This shaft carries the armature of an upright 24 V motor and drives a bronze worm wheel below it, at up to 2 N·m and about 2,100 rpm in both directions. Heights count from the lower face of the main ball bearing, 17 × 35 × 10 mm, which alone takes thrust: the wheel's axis lies at -40.25 mm and 30 mm to the side, its 36 teeth of module 1.25 are cut for a right-hand three-start worm of 13 mm pitch diameter, and a 17 mm lip seal sits from -10.5 to -4.5 mm. The armature's bore is 17 mm from 16 to 113 mm and 14 mm up to 138 mm, a floating bearing of 10 mm bore sits from 141 to 149 mm, and a brake disc with an 8 mm bore and a flat 3 mm from the axis sits from 153.5 to 164 mm; two shafts are needed a year.

Making worm and armature shaft in one piece saves a coupling, but the worm must then enter through the bearing and seal from above. Its outside is 15.5 mm, which passes both 17 mm bores. A cone from 15 to 17 mm opens the seal's lip.

The worm hangs below the main bearing. At 2 N·m it feels 2 / 0.0065 = 308 N sideways and about 850 N of thrust. A 21 mm collar above the bearing and a circlip groove below it take the thrust both ways. The neck above the worm is 9.6 mm, just under the thread's root, so the tool runs out freely. About 15 N·m bends it there: 15,000 / 87 mm³ = 172 MPa, which reverses at every turn. A square upper corner on the neck would raise this some 2.5 times, to about 430 MPa, while pre-hardened 42CrMo4 with a turned surface endures about 400. That corner therefore has a radius of 1 mm: the factor falls to about 1.7, and the steel bears the 290 MPa that remain.

The shaft is turned, and the brake's flat is milled. The worm is induction-hardened and its flanks are polished, since they slide on bronze. The bearing journals are ground, and so is the 17 mm length under the seal's lip, without feed, since turning marks would carry grease past it.

The part in FreeCAD (millimetres):

```python
"""Worm shaft. The armature's shaft, with a right-hand three-start worm on its lower end; at the worm's mid height a gap looks along +y. The lower face of the main ball bearing, from which the brief counts heights, is at z = 84."""

import math
import FreeCAD as App
import Part
from FreeCAD import Vector

PRESSURE_ANGLE = 20
SPUR_MODULE = 1.25
PINION_TEETH = 19
GEAR_TEETH = 51
WORM_MODULE = 1.25
WORM_STARTS = 3
WORM_PITCH_D = 13
WORM_BACKLASH = 0.12
LEAD_ANGLE = math.degrees(math.asin(WORM_STARTS * WORM_MODULE / WORM_PITCH_D))
WORM_LEAD = math.pi * WORM_PITCH_D * math.tan(math.radians(LEAD_ANGLE))
WORM_D, WORM_ROOT = WORM_PITCH_D + 2 * WORM_MODULE, WORM_PITCH_D - 2.5 * WORM_MODULE
WORM_PITCH, WORM_SLOPE = WORM_LEAD / WORM_STARTS, math.tan(math.radians(PRESSURE_ANGLE)) / math.cos(math.radians(LEAD_ANGLE))  # along its axis
WORM_GAP = WORM_PITCH / 2 + WORM_BACKLASH - 2.5 * WORM_MODULE * WORM_SLOPE  # at the root
COUNTER_Z = SPUR_MODULE * (PINION_TEETH + GEAR_TEETH) / 2
WORM_ENDS = (COUNTER_Z - 12, COUNTER_Z + 12)
CASE_TOP = 84
FLANGE_THICK = 8
TUBE_LENGTH = 107
RING_HEIGHT = 27
TUBE_LOW = CASE_TOP + FLANGE_THICK
RING_LOW = TUBE_LOW + TUBE_LENGTH
CAP_LOW = RING_LOW + RING_HEIGHT
BELL_TOP = CAP_LOW + 11
BELL_ROOF = CAP_LOW - 1
SHAFT_FLAT = 3
SIDES = (1, -1)  # the two flanks of a gap
SEAT_10 = 10.004
SEAT_17 = 17.012
WORM_SHAFT = [(0, WORM_ENDS[0]), (WORM_D, WORM_ENDS[0]), (WORM_D, WORM_ENDS[1]), (9.6, WORM_ENDS[1]), (9.6, 68), (15, 68), (17, 71), (17, CASE_TOP - 1.1), (16.2, CASE_TOP - 1.1), (16.2, CASE_TOP), (SEAT_17, CASE_TOP),
              (SEAT_17, CASE_TOP + 10), (21, CASE_TOP + 10), (21, 100, 0.5), (17, 100), (17, RING_LOW - 3, 0.5), (14, RING_LOW - 3), (14, BELL_ROOF, 0.3), (SEAT_10, BELL_ROOF), (SEAT_10, BELL_ROOF + 9, 0.5), (7.98, BELL_ROOF + 9),
              (7.98, BELL_TOP + 12, 0.5), (0, BELL_TOP + 12)]


def polar(radius, angle):
    return Vector(radius * math.cos(math.radians(angle)), radius * math.sin(math.radians(angle)), 0)


def section(profile):
    """The corners (radius, z) of a half section, with its chamfers cut."""
    spots, out = [Vector(p[0] / 2, 0, p[1]) for p in profile], []
    for k, (p, spot) in enumerate(zip(profile, spots)):
        out += [spot + (spots[j % len(spots)] - spot).normalize() * p[2] for j in (k - 1, k + 1)] if len(p) > 2 else [spot]
    return out


def spin(profile):
    corners = section(profile)
    half = Part.Face(Part.makePolygon(corners + corners[:1]))
    return half.revolve(Vector(0, 0, 0), Vector(0, 0, 1), 360)


rise = (WORM_D - WORM_ROOT) / 2
gap, flank = 360 * WORM_GAP / 2 / WORM_LEAD, 360 * rise * WORM_SLOPE / WORM_LEAD
edges = []
for k in range(WORM_STARTS):
    mid, step = 90 + 360 * k / WORM_STARTS, 360 / WORM_STARTS
    edges.append(Part.Arc(*[polar(WORM_ROOT / 2, mid + a) for a in (-gap, 0, gap)]).toShape())
    for hand in SIDES:
        curve = Part.BSplineCurve()
        curve.interpolate([polar(WORM_ROOT / 2 + rise * i / 6, mid + hand * (gap + flank * i / 6)) for i in range(7)])
        edges.append(curve.toShape())
    edges.append(Part.Arc(*[polar(WORM_D / 2, mid + a) for a in (gap + flank, step / 2, step - gap - flank)]).toShape())
lobes = Part.Wire(Part.sortEdges(edges)[0])

slices = 8
height = (WORM_ENDS[1] - WORM_ENDS[0]) / slices
axis = Part.Wire(Part.makeLine(Vector(0, 0, 0), Vector(0, 0, height)))
helix = Part.Wire(Part.makeHelix(WORM_LEAD, height, WORM_PITCH_D / 2).Edges)
sweep = Part.BRepOffsetAPI.MakePipeShell(axis)
sweep.setAuxiliarySpine(helix, True, 0)
sweep.add(lobes)
sweep.build()
sweep.makeSolid()
turn = sweep.shape()

shaft = spin([(0, WORM_ENDS[1]), *WORM_SHAFT[3:]])
neck = [e for e in shaft.Edges if isinstance(e.Curve, Part.Circle) and abs(e.Curve.Radius - 4.8) < 0.01 and abs(e.Curve.Center.z - 68) < 0.01]
shaft = shaft.makeFillet(1, neck)  # the neck's upper corner, where its bending reverses at every turn
turns = []
for k in range(slices):
    z = WORM_ENDS[0] + k * height
    turns.append(turn.rotated(Vector(0, 0, 0), Vector(0, 0, 1), 360 * (z - COUNTER_Z) / WORM_LEAD).translated(Vector(0, 0, z)))
shaft = shaft.multiFuse(turns)
shaft = shaft.cut(Part.makeBox(10 - SHAFT_FLAT, 10, 20, Vector(SHAFT_FLAT, -5, BELL_TOP)))

result = shaft
Part.show(result)
```
